Design the pin that joins an air cylinder's fork to its load. Positions are from the fork's middle.

- Fork: two ears with 12 mm reamed holes, from 8.1 to 19 mm on each side.
- Between them is an eye 16 mm wide, also for a 12 mm pin.
- Outside each ear lies a washer 2.5 thick, 13 mm inside.
- Load across the pin: 3,117 N, reversing at each stroke.
- It must go in and out by hand from either side, and be locked at both ends by split pins of 3.2 mm nominal size.
- Workshop air, -10 to 60 °C.
- 10,000 a year.

Bending governs. The ears press at 13.5 mm from the middle and the eye's halves at 4 mm, so the moment is 1,559 N x 9.5 mm = 14.8 N m. On a pin 11.95 mm across that gives 88 MPa, which C45 steel takes without hardening.

The pin is turned from bright bar, cross drilled, ground and phosphated. At 11.95 mm it has 0.05 mm of play, so it slides in by hand.

Two 3.2 mm holes stand 46.4 mm apart. Their inner edges are 21.6 mm from the middle, and the washers end at 21.5, so the split pins, whose wire is thinner than the holes, hold the washers with at most 1 mm of end play. The pin is 55.5 mm long, which leaves about 3 mm of metal beyond each hole. It is the same from both ends, with 1 mm chamfers to find the holes.

The model, in FreeCAD:

```python
"""Clevis pin."""

import FreeCAD as App
import Part
from FreeCAD import Vector

PIN_D, PIN_L, PIN_CHAMFER, PIN_HOLE, PIN_HOLES_APART = 11.95, 55.5, 1, 3.2, 46.4

pin = Part.makeCylinder(PIN_D / 2, PIN_L, Vector(0, 0, -PIN_L / 2))
pin = pin.makeChamfer(PIN_CHAMFER, [e for e in pin.Edges if isinstance(e.Curve, Part.Circle)])
holes = [
    Part.makeCylinder(PIN_HOLE / 2, 2 * PIN_D, Vector(0, -PIN_D, z), Vector(0, 1, 0))
    for z in (-PIN_HOLES_APART / 2, PIN_HOLES_APART / 2)
]
pin = pin.cut(holes)

result = pin
Part.show(result)
```
